- Closes the space between a heated pressure plate and the drip pan below it, so that warm air stays round a sample plate.
- Datum: pressure plate's underside, z 0; mm. The pressure plate is 140 × 100 × 5 with 4 mm corners, at 105 °C. Springs Ø9 stand on it at ±59, ±38.
- Pan: flat landing at z −13.7 when a sample plate is clamped, between a raised middle of 122 × 87 and a surround of 154 × 110. With no sample plate, the pressure plate sinks 3 further.
- Sample plate inside: 127.76 × 85.48.
- Moves up and down through a steel opening of 148 × 108.
- May take at most 30 N of the clamping force.
- Wiped with 70% ethanol. 3,000 a year.

The skirt must touch the pan every time, yet give way by more than 3 mm without taking the force meant for the samples. A solid ring would be far too stiff, so the lower part is a thin lip that bows.

I press it from silicone, which stands 105 °C and ethanol. The lip is 1 mm thick and 14.1 mm long, 0.4 mm more than the gap, so it just seals with a sample plate in place. Without one it is pressed 3.4 mm and bows. I expect it to take about 20 N, which is to be tested.

Round the pressure plate the wall is 2 mm thick and folds 2.5 mm over the top edge, so the skirt hangs on the plate and can't drop off. Nothing reaches under the plate, though, and the pan pushes the lip upward, so the skirt is also glued to the plate's edge with silicone adhesive. On 473 × 5 mm of edge, even 30 N is only 0.013 MPa. That fold stays 4 mm clear of the springs.

Outside it measures 144 × 104 mm, which leaves 2 mm all round in the steel opening. Inside, the sample plate has 7 mm at its ends and 8 mm at its sides.

CAD program (build123d, mm):

```python
"""Platen skirt."""

from build123d import *

CUT = Mode.SUBTRACT
WALL = 3
TROUGH_Z = 206
SEAT_Z = 187
PAD, PELTIER = 0.2, (16, 80, 3.6)
SEGMENT_Z = SEAT_Z + PELTIER[2] + 2 * PAD
SEGMENT = (16.4, 72, 13)
BLOCK_TOP = SEGMENT_Z + SEGMENT[2]
PLATE_TOP = BLOCK_TOP + 11.3
GASKET_GAP = 1.4
PAN_TOP = TROUGH_Z - WALL - GASKET_GAP
PLATEN = (140, 100, 5)
SKIRT_LIP = 1  # it bows on the pan, and leaves the springs' force to the plate


def pad(plane, spots, w, h, r, depth, draft=0, mode=Mode.ADD):
    """Rounded rectangles, extruded from a plane."""
    with BuildSketch(plane) as sketch, Locations(*spots):
        RectangleRounded(w, h, r) if r else Rectangle(w, h)
    extrude(sketch.sketch, depth, taper=draft, mode=mode)


def level(z):
    return Plane.XY.offset(z)


(w, h, t), drop = PLATEN, PLATE_TOP - PAN_TOP + 0.4  # it presses on the drip pan
with BuildPart() as part:
    pad(level(-drop), [(0, 0)], w + 4, h + 4, 6, t + drop + 2)
    pad(level(-drop), [(0, 0)], w + 4 - 2 * SKIRT_LIP, h + 4 - 2 * SKIRT_LIP, 6 - SKIRT_LIP, drop, mode=CUT)
    pad(Plane.XY, [(0, 0)], w, h, 4, t, mode=CUT)
    pad(level(t), [(0, 0)], w - 5, h - 5, 2, 2, mode=CUT)

result = part.part
```
